When our drone is folded, each arm has to stay put beside the frame on the road. Please design the holder for the left side. Each aircraft takes two, one of them mounted upside down, so 4,000 a year.

Datum is the axis of the stowed arm, a round carbon tube of 50 mm. The frame's flat side face is 61 mm inboard of it, with two M4 threads 66 and 90 mm below the axis, in line with each other. The tube swings in sideways from outboard, square to its own length, and must stop on the axis. The arm weighs 3.75 kg with its centre 530 mm from its hinge, and the holder sits 202 mm from the hinge. It must hold against 0.5 g and release to a firm pull by hand, without tools, thousands of times. Expect spray, dust and sun.

At 0.5 g the arm pulls with 18.4 N × 530 / 202 = 48 N here. A snap-in jaw holds that and needs no separate catch. I mould it in acetal, which bends repeatedly and slides well on the tube. It must be a black, UV-stabilised grade, as plain acetal turns brittle in the sun.

The seat is 50 mm across at its narrow end and the mouth about 46, so the tube has to push one jaw aside by 4 mm. The upper jaw is stiff. The lower one is a finger 4.5 mm thick, freed by a slot and about 36 mm long from root to lip. Its strain is 1.5 × 4.5 × 4 / 36.5² = 2%, which acetal stands. I estimate release at 65 to 130 N, depending on friction, and that needs testing.

The body is 32 mm wide along the tube. Pockets leave ribs and a 3 mm skin, so no section is thick enough to sink. A 4 mm foot with a gusset takes the two screws. Inside corners are rounded to 1.2 mm or more, except across the gusset's two ends, where it meets the foot and the body. Those short edges are drawn sharp and need a radius of 0.5 mm before the mould is cut.

CAD program (build123d, mm):

```python
"""Arm clip left."""

from math import acos, cos, radians, tan
from build123d import *

BEAM_W = 40
SIDE_BEAM_X = 165
NODE_X = 186
ROOT_R, NOTCH_ANGLE = 1.2, 40  # half a wall rounds the inside corners of mouldings that turn by more than this
ARM_OFFSET = 15
HINGE_AT = (45, 12)
TUBE_D = 50
CLIP_W = 32
CLIP_SCREWS = (-66, -90)
CLIP_LIP = 21
CLIP_ROOT = -22
CLIP_SPRING = (-25.4, -29.9)
X = Vector(1, 0, 0)
Z = Vector(0, 0, 1)
CUT = Mode.SUBTRACT


def slope(angle):
    return tan(radians(angle))


def rect(x0, x1, y0, y1, r=0):
    return [(x0, y0, r), (x1, y0, r), (x1, y1, r), (x0, y1, r)]


def outline(points, inset=0):
    """The sketch of a polygon of (x, y) or (x, y, corner radius), moved inward by inset."""
    if sum(a[0] * b[1] - a[1] * b[0] for a, b in zip(points, [*points[1:], points[0]])) < 0:
        points = points[::-1]
    corners = []
    for k, point in enumerate(points):
        before, here, after = (Vector(*points[(k + i) % len(points)][:2]) for i in (-1, 0, 1))
        a, b = (here - before).normalized(), (after - here).normalized()
        here += Z.cross(a + b) * (inset / (1 + a.dot(b)))
        if len(point) < 3 or not point[2]:
            corners.append([here])
            continue
        r = max(point[2] - inset * (1 if a.cross(b).Z > 0 else -1), 0.5)
        half = acos(a.dot(b)) / 2
        corners.append([here - a * r * tan(half), here + (b - a).normalized() * (r / cos(half) - r), here + b * r * tan(half)])
    edges = []
    for corner, following in zip(corners, [*corners[1:], corners[0]]):
        if len(corner) == 3:
            edges.append(Edge.make_three_point_arc(*corner))
        if (following[0] - corner[-1]).length > 1e-6:
            edges.append(Edge.make_line(corner[-1], following[0]))
    return Face(Wire(edges))


def pad(points, z0, z1, draft=0, plane=Plane.XY, mode=Mode.ADD, inset=0):
    """Extrudes an outline from z0 to z1 of the plane; with draft it narrows towards z1."""
    sign = 1 if z1 > z0 else -1
    sketch = outline([(p[0], sign * p[1], *p[2:]) for p in points], inset)
    solid = extrude(sketch, abs(z1 - z0), taper=draft, mode=Mode.PRIVATE)
    add(solid.moved(plane.location * Pos(0, 0, z0) * Rot(90 - 90 * sign, 0, 0)), mode=mode)


def turned(profile, plane=Plane.XY, mode=Mode.ADD):
    """Revolves a profile of (radius, height) about the plane's normal."""
    add(revolve(Plane.XZ * outline(profile), Axis.Z, mode=Mode.PRIVATE).moved(plane.location), mode=mode)


def boss(d, z0, z1, draft=0, at=(0, 0), plane=Plane.XY, mode=Mode.ADD):
    """A round pad, d across at z0."""
    tip = d / 2 - abs(z1 - z0) * slope(draft)
    turned([(0, z0), (d / 2, z0), (tip, z1), (0, z1)], Plane(plane.location * Pos(*at)), mode)


def notches(part):
    """The part's sharp inside edges."""
    faces, found = {}, ShapeList()
    for face in part.faces():
        for edge in face.edges():
            faces.setdefault(edge, []).append(face)
    for edge in part.edges():
        middle = edge.position_at(0.5)
        a, b = (faces[edge][k].normal_at(middle) for k in (0, -1))
        if a.get_angle(b) > NOTCH_ANGLE and part.solid().is_inside(middle + (a - b) * 0.05):
            found.append(edge)
    return found


def hole(at, along, d, depth, **more):
    """A drilled hole; depth runs to the drill's tip."""
    return dict(at=Vector(at), along=Vector(along), d=d, depth=depth, **more)


def drill(holes):
    for h in holes:
        r, plane = h.get("ream", h["d"]) / 2, Plane(h["at"], z_dir=h["along"])
        mouth = [(h["tap"] / 2, -1), (h["tap"] / 2, h["tap_depth"]), (r, h["tap_depth"])] if "tap" in h else [(r, -1)]
        turned([(0, -1), *mouth, (r, h["depth"] - 0.6 * r), (0, h["depth"])], plane, CUT)
        if "countersink" in h:
            boss(h["countersink"], 0, r / 2, 45, plane=plane, mode=CUT)


CLIP_X = NODE_X + HINGE_AT[0] + ARM_OFFSET
CLIP_FOOT = SIDE_BEAM_X + BEAM_W / 2 - CLIP_X
CLIP_JAW = [(17, 20), (17, 35, 3), (-26, 35, 4), (-45, 18, 4), (-45, -12, 6), (CLIP_FOOT, -41, 4)]
CLIP_FINGER = [(CLIP_ROOT - 3.5, CLIP_SPRING[1], 3), (5, CLIP_SPRING[1], 14), (14.5, -25.5, 4), (23, -29.4, 1), (25, -26.5, 1), (25, -18)]
CLIP_HOLES = [hole((CLIP_FOOT + 4.5, 0, z), -X, 4.5, 8) for z in CLIP_SCREWS]


def make_arm_clip_right(drilled=True):
    front, back, jaw = CLIP_W / 2, -CLIP_W / 2, TUBE_D / 2 + 0.1
    with BuildPart() as clip:
        pad([*CLIP_JAW, (CLIP_FOOT, -98), (CLIP_FOOT + 4, -98), (CLIP_FOOT + 4, -58, 3), *CLIP_FINGER], front, back, 0.5, Plane.XZ)
        boss(TUBE_D + CLIP_W * 2 * slope(0.5), back, front, 0.5, plane=Plane.XZ, mode=CUT)
        mouth = [(0, jaw), (12, jaw, 5), (28, jaw + 6), (28, -CLIP_LIP - 6), (14.5, -CLIP_LIP, 2), (0, -CLIP_LIP)]
        pad(mouth, back, front, 0.5, Plane.XZ, CUT, -CLIP_W * slope(0.5))
        pad(rect(CLIP_ROOT - 2, 2, CLIP_SPRING[0], 0.6 - CLIP_LIP, 1.5), back, front, 0.5, Plane.XZ, CUT)  # frees the lower jaw
        for pocket in ([(-9, 27.5), (13, 27.5), (13, 32.3), (-9, 32.3)],
                       [(-12, 32), (-25, 32), (-33, 25), (-23, 15.8), (-18, 21.6), (-12, 25.4)], [(-35.5, 22.5), (-42, 17), (-42, 1.5), (-28.4, 1.5), (-25, 13.2)],
                       [(-42, -1.5), (-42, -13), (-46, -20.5), (-27.5, -20.5), (-22.6, -16.4), (-25.8, -11), (-27.6, -5), (-27.9, -1.5)],
                       [(-47.5, -23), (-52.5, -32), (-32.3, -32), (-26.7, -27.5), (-26.7, -23)], [(-54, -34.6), (-58, -42), (-58, -55.4), (-34.6, -34.6)]):
            pad([(*p, ROOT_R + 0.4) for p in pocket], back, front - 3, 0.5, Plane.XZ, CUT)
        pad([(CLIP_FOOT + 1, -97), (CLIP_FOOT + 5.5, -97), (-34, -40), (-36, -38), (CLIP_FOOT + 1, -45)], front, front - 3, 0.5, Plane.XZ)  # the foot's gusset
        fillet(notches(clip.part).filter_by(Plane.XZ), ROOT_R)
        if drilled:
            drill(CLIP_HOLES)
    return clip.part


drilled = True

result = mirror(make_arm_clip_right(drilled), Plane.XZ)
```
